- Keeps parts from sliding off a shaft's end. It is held by a central M10 bolt with a locking washer 16.6 across.
- The same piece serves three places:
  - a gearmotor's sleeve, bore 25, outside 40, which stands 2 proud of its shaft;
  - a strap reel's wave spring, 21 inside and 28 outside, pressing with 40 N;
  - a 30 mm pin in a plate with a 30.5 hole.
- End loads are small: drift and vibration only.
- Nothing may stand out beyond the 40 mm sleeve.
- Handled in service; dusty, indoors.
- 96 a year for all places together.

One washer for three places means one spare in the van, so each size comes from the strictest of them.

The outside is 36 mm. That overlaps the 30.5 mm hole by 2.75 mm all round, covers the whole spring and stays inside the sleeve's 40 mm. The hole is 11 mm, normal clearance for M10.

Thickness is 4 mm, in mild steel. On the pin and the reel the washer lies on the shaft's end and hardly works. On the gearmotor it bridges the 2 mm gap behind it, and full M10 preload would dish it. There the bolt should be tightened only to about 10 N·m, a value still to be tested; the locking washer keeps it from turning.

It is laser cut, since 96 a year don't pay for a punch. Tumbling takes off the burr for the hands that refit it, and zinc plating keeps it from rusting to the shaft.

The part in build123d (millimetres):

```python
"""End washer."""

from build123d import *

CLEAR = {5: 5.5, 6: 6.6, 8: 9, 10: 11, 12: 13.5, 14: 15.5, 20: 22}  # clearance holes
END_WASHER_D = 36
END_WASHER_T = 4
END_SCREW = 10
Z = Vector(0, 0, 1)


def annulus(d, bore):
    with BuildSketch() as sketch:
        Circle(d / 2)
        if bore:
            Circle(bore / 2, mode=Mode.SUBTRACT)
    return sketch.sketch


sketch = annulus(END_WASHER_D, CLEAR[END_SCREW])
t = END_WASHER_T

with BuildPart() as part:
    extrude(Pos(0, 0, -t / 2) * sketch, amount=t, dir=Z)

result = part.part
```
